A foot, one of four under a 560 kg machine with a steel frame, needs its outer upright, 240 a year. Take x from the base plate's inboard end toward the end of the machine, and heights from the floor: the upright stands on a base plate 80 mm wide, whose top is at 16 mm and ends at x = 142 mm, and supports the frame's side rail and floor plate at 62 mm. An M12 floor anchor with a 24 mm washer comes through the base plate at x = 94 mm and is tightened from the side, between the uprights. In an earthquake one foot may have to take the machine's whole weight, 5.5 kN, up or down; the frame ends at x = 196 mm on two of the feet and at 203 mm on the others.

What shapes this upright is the anchor beside it. It meets the frame at x = 106 to 128 mm and leans outward to 124 to 142 mm on the base plate. A vertical inner face at 106 mm would stand 12 mm from the anchor's axis and touch the washer; leaning, it leaves 30 mm at the base for washer and spanner.

The lean bends it. The middle of the section shifts by 16 mm, so 5.5 kN make 88 N m. At the base, 80 x 18 mm, that is 88 000 / 4320 = 20 MPa, plus 4 MPa of direct stress, far below the 215 MPa at which S235 bar over 40 mm thick yields.

The outer face ends in a blunt nose at x = 150 mm, 26 mm above the floor. No bar is sold in this five-sided section, so I mill it from square bar stood on end. The 80 mm are too deep for one cut, and each side gets half. It is then welded in and coated with the frame.

CAD program (CadQuery, mm):

```python
"""Foot toe."""

import cadquery as cq

FRAME_Z0 = 62

FOOT_DEPTH = 80
SOLE_L = 126
SOLE_T = 16
TOE_T, TOE_REACH, TOE_Z = 22, 150, 26
profile = [
    (SOLE_L - 2, SOLE_T),
    (SOLE_L + SOLE_T, SOLE_T),
    (TOE_REACH, TOE_Z),
    (SOLE_L + 2, FRAME_Z0),
    (SOLE_L + 2 - TOE_T, FRAME_Z0),
]

result = cq.Workplane("XZ").polyline(profile).close().extrude(FOOT_DEPTH / 2, both=True)
```
